A swinging feeler strip on a meat slicer comes off for washing when a spring pin is pulled out of its end. Your piece holds that pin at the end of the slicer's cross beam.

The datum is the centre of the beam's end face, a stainless tube 40 mm deep and 20 mm high. The pin's axis runs parallel to the beam, 88 mm toward the meat and 7 mm lower. The pin has a 10 mm collar that slides 7 mm through your piece. A guide boss of 20 mm diameter stands on the outer face, on the same axis. A splash shield of 1.5 mm sheet lies flat against the outer face, with a notch for the boss, and bends round the beam's front edge; the bend takes up the first 1.5 mm behind the beam's front. The feeler's end stays 5 mm inside the plane of the beam's end.

The feeler presses on the pin with up to 18 N. Allow for a sideways knock of 50 N at the pin. Juice, fat and daily washing. 150 pieces a year.

Everything here lies in one plane, so a flat plate is enough: 6 mm stainless 304, cut by laser and welded across the beam's end.

The knock is the load that counts. At the beam's edge, 68 mm from the pin, the plate is 31 mm high; 50 N × 68 mm / 186 mm³ gives 18 MPa. The feeler's own 18 N is small beside that.

The hole is reamed to 10.2 mm, so that the 10 mm collar slides freely even with some fat on it. Around it stand at least 8.9 mm of metal, and the 20 mm boss has a full seat.

At the beam the plate stands out 4 to 7.5 mm below and 4 to 6 mm above the tube, which gives the weld a ledge. At the front it ends 2 mm behind the tube's face, to clear the shield's bend; there a 2 mm fillet lies in the step, on the end of the tube's wall. The corners toward the meat have a radius of 8 mm, so that a cloth wipes round them.

CAD program (CadQuery, mm):

```python
"""Pin cheek. The centre of the beam's end face lies at (135, -480, 1232); x runs outward along the beam, y toward the meat, z up."""

import math
import cadquery as cq

ARM_FRONT = -500
CRADLE_H = 20
CRADLE_Z = 1222
CRADLE_RIGHT = 135
CRADLE_CHEEK_T = 6
FEELER_Y = -392
FEELER_Z = 1225
PIN_BOSS_X = CRADLE_RIGHT + CRADLE_CHEEK_T

# the shallow bend in the lower edge, rounded by 20
BEND_Y = FEELER_Y - 30
BEND_Z = FEELER_Z - 14
BEND = math.atan2(CRADLE_Z - 4 - BEND_Z, BEND_Y - (ARM_FRONT + 2))
REACH = 20 * math.tan(BEND / 2)

cheek = (
    cq.Workplane("YZ", origin=(CRADLE_RIGHT, 0, 0))
    .moveTo(ARM_FRONT + 2, CRADLE_Z - 4)
    .lineTo(BEND_Y - REACH * math.cos(BEND), BEND_Z + REACH * math.sin(BEND))
    .tangentArcPoint((BEND_Y + REACH, BEND_Z), relative=False)
    .lineTo(FEELER_Y + 14, FEELER_Z - 14)
    .lineTo(FEELER_Y + 14, FEELER_Z + 16)
    .lineTo(ARM_FRONT + 2, CRADLE_Z + CRADLE_H + 6)
    .close()
    .extrude(CRADLE_CHEEK_T)
)
cheek = cheek.edges("|X and >Y").fillet(8)
cheek = cheek.edges("|X and <Y").fillet(2)
cheek = cheek.faces(">X").workplane(origin=(PIN_BOSS_X, FEELER_Y, FEELER_Z)).hole(10.2)

result = cheek
```
